Two pistons on one rod release the tool in a router spindle, driven by air at up to 7 bar. The upper one, yours, also clamps the lower against the rod's shoulder.

Heights are from the lower piston's top face, at rest. The rod is threaded M16 × 1.5 from 7 to 32 mm. A fixed wall from 1 to 12 mm separates the pistons; its hole is 32 mm, with an O-ring inside. Above the wall the bore is 100 mm, up to a lid at 34 mm. Its rod hole is 15.4 mm wide at the mouth.

The stroke is 9.5 mm down, and this piston is the stop at both ends. Release air enters at the lid, yet must reach the lower piston's top too. Return air enters through the wall, 43.6 mm off the axis, below this piston. Dozens of strokes a shift; 400 a year.

One turned piece of 6061-T6, anodised, forms the piston, the hub that reaches through the wall, and the nut that clamps the lower piston.

- **Hub:** 31.84 mm across, to run in the wall's O-ring.
- **Air to the lower piston:** two 3.5 mm holes run the full length on a 12 mm radius, midway between thread and hub surface, with about 2.2 mm of metal on each side. A slot 5 mm wide and 2 mm deep across the hub's end lets the air out sideways. At rest, 1 mm of it shows below the wall.
- **Stops:** a 42 mm step at 21.5 mm lands on the wall after 9.5 mm. It holds the disc 0.5 mm clear, so return air can spread under it at once. A 19 mm boss on top does the same at the lid, with 1 mm.
- **Disc:** 11 mm thick, which leaves 3.5 mm on each side of the 4 mm O-ring groove.

The part in build123d (millimetres):

```python
"""Upper piston."""

from collections import namedtuple
from math import cos, dist, radians, sin
from build123d import *

Holes = namedtuple("Holes", "name kind face level places d depth pitch", defaults=[0])
Section = namedtuple("Section", "outside inside")
Thread = namedtuple("Thread", "d pitch start end")
UP = (Align.CENTER, Align.CENTER, Align.MIN)
DOWN = (Align.CENTER, Align.CENTER, Align.MAX)


def polar(radius, *angles):
    return [(radius * cos(radians(a)), radius * sin(radians(a))) for a in angles]


def groove(radius, root, start, width):
    return [(radius, start), (root, start), (root, start + width), (radius, start + width)]


COVER_H = 12
NOSE_H = 52
HOUSING_H = 231
CARRIER_H = 28
BLOCK_H = 48
FACE_Z = 135  # gauge length of the holder
COVER_Z = FACE_Z + 6
NOSE_Z = COVER_Z + COVER_H
HOUSING_Z = NOSE_Z + NOSE_H
CARRIER_Z = HOUSING_Z + HOUSING_H
BLOCK_Z = CARRIER_Z + CARRIER_H
CYLINDER_Z = BLOCK_Z + BLOCK_H
DRAW_STROKE = 6.5
RUNNING_GAP = 3
STROKE = DRAW_STROKE + RUNNING_GAP
PISTON_D = 100
PISTON_T = 11
HUB_D = 32
WALL_TOP = 33
PISTON_Z, HUB_L, PISTON_R, HUB_R = CYLINDER_Z + 10, 22, PISTON_D / 2 - 0.1, HUB_D / 2 - 0.08
PISTON_RIM = [(PISTON_R, 0, 0.5), *groove(PISTON_R, 47.35, 3.5, 4), (PISTON_R, PISTON_T, 0.5)]
PISTON_STOP = CYLINDER_Z + WALL_TOP + STROKE - PISTON_Z - PISTON_T
PISTON_THREAD = Thread(16, 1.5, 10, HUB_L + PISTON_T + 1)
UPPER_PISTON = Section([(HUB_R, 0, 1), (HUB_R, PISTON_STOP), (21, PISTON_STOP), (21, HUB_L), *[(r, z + HUB_L, *c) for r, z, *c in PISTON_RIM],
                        (9.5, HUB_L + PISTON_T), (9.5, PISTON_THREAD.end)], [(8.25, 0), (8.25, 10), (8, 10), (8, PISTON_THREAD.end)])
UPPER_PISTON_HOLES = [Holes("air to the lower piston", "drill", "-Z", 0, polar(12, 0, 180), 3.5, HUB_L + PISTON_T)]
AIR_SLOT_W, AIR_SLOT_DEPTH = 5, 2


def chamfered(chain, side):
    """The corners of an outside (side 1) or a bore (side -1), with the chamfers worked in."""
    ends = [(chain[0][0] - side, chain[0][1]), *chain, (chain[-1][0] - side, chain[-1][1])]
    points = []
    for before, (r, z, *size), after in zip(ends, chain, ends[2:]):
        for to_r, to_z, *_ in (before, after) if size else ():
            share = size[0] / dist((r, z), (to_r, to_z))
            points.append((r + (to_r - r) * share, z + (to_z - z) * share))
        if not size:
            points.append((r, z))
    return points


def turned(outside, inside):
    with BuildPart() as body:
        with BuildSketch(Plane.XZ):
            Polygon(*chamfered(outside, 1), *chamfered(inside, -1)[::-1], align=None)
        revolve(axis=Axis.Z)
    return body.part


def mouths(row):
    """A plane at the mouth of each hole of a row, facing out of the metal."""
    axis = "XYZ".index(row.face[1])
    normal = [float(row.face[0] + "1") * (k == axis) for k in range(3)]
    return [Plane((*place[:axis], row.level, *place[axis:]), z_dir=normal) for place in row.places]


def pilot(row):
    """Diameter and depth of the drill that goes before a tap or reamer."""
    return round(row.d - (row.pitch or 0.2), 1), row.depth + (3 * row.pitch or 1)


def drill(rows):
    for row in rows:
        with Locations(*mouths(row)):
            Cylinder(row.d / 2, row.depth, align=DOWN, mode=Mode.SUBTRACT)
            if row.kind in ("tap", "ream"):
                Cylinder(pilot(row)[0] / 2, pilot(row)[1], align=DOWN, mode=Mode.SUBTRACT)


def drilled(section, holes):
    with BuildPart() as body:
        add(turned(*section))
        drill(holes)
    return body.part


with BuildPart() as piston:
    add(drilled(UPPER_PISTON, UPPER_PISTON_HOLES))
    Box(2 * HUB_D, AIR_SLOT_W, AIR_SLOT_DEPTH, align=UP, mode=Mode.SUBTRACT)

result = piston.part
```
